- Houses the two bearings on which a robot's head turns.
- Datum: turning axis and the underside of the 5 mm plate it stands on; heights upward in mm.
- Plate: centre hole 46.2, three M4 screws on a 66 circle at 180° and ±76°, with 7 mm heads on the housing's side.
- Bearings: two 6806 (30 × 42 × 7), the lower from 7 to 14, the upper from 58 to 65. A spacer of up to 41.4 diameter stands between their inner rings.
- Cap on top: 2 mm plate, 60 across, three M3 screws on a 49 circle.
- The neck's turning cover begins at height 75.
- Load: 3 kg, and 180 N sideways from the drive gear, 31 below the lower bearing's centre.
- Production: 120 a year.

Both bearing seats must be in line, so they are one straight bore, turned in one setting from 6061-T6 bar. The gear load is small for them: the lower bearing carries 180 × 82/51 = 290 N.

The bore is 42 mm from height 7 to the top at 65. Below it a lip of 39.5 mm bore stops the lower outer ring. Both bearings and the spacer go in from above, and the cap closes the top.

The barrel is 56 mm outside. Its 7 mm wall has the M3 threads in its middle, with 2 mm of metal on each side. The flange is 74 mm across and 5 mm thick. A 7 mm screw head on the 66 mm circle just fits between its rim and the barrel. A 45.9 mm spigot centres the housing in the plate and ends 1 mm above its underside.

CAD program (OpenSCAD, mm):

```openscad
// Pan housing.

$fn = 96;
eps = 0.01;

SIDES = [1, -1];  // the signs of a mirrored pair

CLEAR_4 = 4.5;
PAN_RANGE = 60;
// turned steps: [diameter, z0, z1]
PAN_OUTSIDE = [[45.9, 1, 5], [74, 5, 10], [56, 10, 65]];
PAN_BORE = [[39.5, 1, 7], [42, 7, 65]];
PAN_CIRCLE = 66;
CAP_CIRCLE = 49;
CAP_THREAD = 7;
PAN_STOP = PAN_RANGE + 4;
PAN_POSTS = [for (s = SIDES) [PAN_CIRCLE / 2 * cos(PAN_STOP + 12), s * PAN_CIRCLE / 2 * sin(PAN_STOP + 12)]];  // they are the nuts of two of the housing's screws
PAN_SCREW = [-PAN_CIRCLE / 2, 0];

// Cylinders along z.
module rods(d, span, points = [[0, 0]]) {
    for (p = points)
        translate([p[0], p[1], span[0]])
            cylinder(d = d, h = span[1] - span[0]);
}

function circle_points(d, count, first = 0) =
    [for (k = [0 : count - 1]) d / 2 * [cos(first + 360 * k / count), sin(first + 360 * k / count)]];

// The [diameter, z] corners of turned steps, with a lead-in chamfer on every edge that stands out.
function contour(steps, bore = false, lead = 0.5) =
    let (way = bore ? -1 : 1, last = len(steps) - 1)
    [for (k = [0 : last])
        let (
            d = steps[k][0],
            z0 = steps[k][1],
            z1 = steps[k][2],
            rise0 = k > 0 ? way * (d - steps[k - 1][0]) : d,
            rise1 = k < last ? way * (d - steps[k + 1][0]) : d
        )
        each [
            if (rise0 > 3 * lead) [d - way * 2 * lead, z0],
            [d, z0 + (rise0 > 0 ? lead : 0)],
            [d, z1 - (rise1 > 0 ? lead : 0)],
            if (rise1 > 3 * lead) [d - way * 2 * lead, z1]
        ]
    ];

function reversed(list) = [for (i = [len(list) - 1 : -1 : 0]) list[i]];

// Revolves [diameter, z] corners about z.
module spun(corners) {
    rotate_extrude()
        polygon([for (c = corners) [c[0] / 2, c[1]]]);
}

module turned(outside, bore) {
    spun(concat(contour(outside), reversed(contour(bore, true))));
}

module housing() {
    difference() {
        turned(PAN_OUTSIDE, PAN_BORE);
        rods(CLEAR_4, [5 - eps, 10 + eps], concat([PAN_SCREW], PAN_POSTS));
        rods(3, [65 - CAP_THREAD, 65 + eps], circle_points(CAP_CIRCLE, 3, 90));
    }
}

housing();
```
